At the front of a bench robot's hollow base is an open end, 174 mm wide and 156 mm high, with top corners of R14. It has to be closed against fingers and dropped screws, and opened by a fitter between hires to reach a zeroing hole inside. The base offers M3 threads, 5 mm deep, at 81 mm to each side of the middle and 10, 75 and 140 mm above the bench, and on the middle line at 10 and 148 mm. The closure carries no working load but must be earthed through the base; 200 are needed a year.

A flat sheet does this job, so the cover is laser cut from 2 mm 5052-H32, with no bend and no tool to pay for. It is tumbled and powder coated. The seats under the screw heads are masked and the base's threads kept free of anodising, so that the screws earth it.

Its outline is 173 × 153.5 mm. The edge lies 0.5 mm inside the base at the sides and top, so it doesn't overhang where a sleeve or lead could catch, and its top corners follow at R13.5. The lower edge stops 2 mm above the bench, so that an uneven surface or a stray chip can't push the cover off its seat.

Eight 3.4 mm holes match the threads and leave 0.2 mm of play all round each screw.

CAD program (build123d, mm):

```python
"""Front cover."""

from build123d import *

CLEAR = {3: 3.4, 4: 4.5, 5: 5.5, 6: 6.6}
BASE_W = 174
BASE_H = 156
BASE_R = 14
COVER_T, COVER_INSET, COVER_LIFT = 2, 0.5, 2
COVER_SCREWS = [(y, z) for y in (-81, 81) for z in (10, 75, 140)] + [(0, 10), (0, 148)]


def cover_blank():
    with BuildSketch() as blank:
        with Locations((0, COVER_LIFT)):
            Rectangle(BASE_W - 2 * COVER_INSET, BASE_H - COVER_INSET - COVER_LIFT, align=(Align.CENTER, Align.MIN))
        fillet(blank.vertices().group_by(Axis.Y)[-1], BASE_R - COVER_INSET)
        fillet(blank.vertices().group_by(Axis.Y)[0], 1)
        with Locations(COVER_SCREWS):
            Circle(CLEAR[3] / 2, mode=Mode.SUBTRACT)
    return blank.sketch


with BuildPart() as cover:
    extrude(cover_blank(), amount=COVER_T)

result = cover.part
```
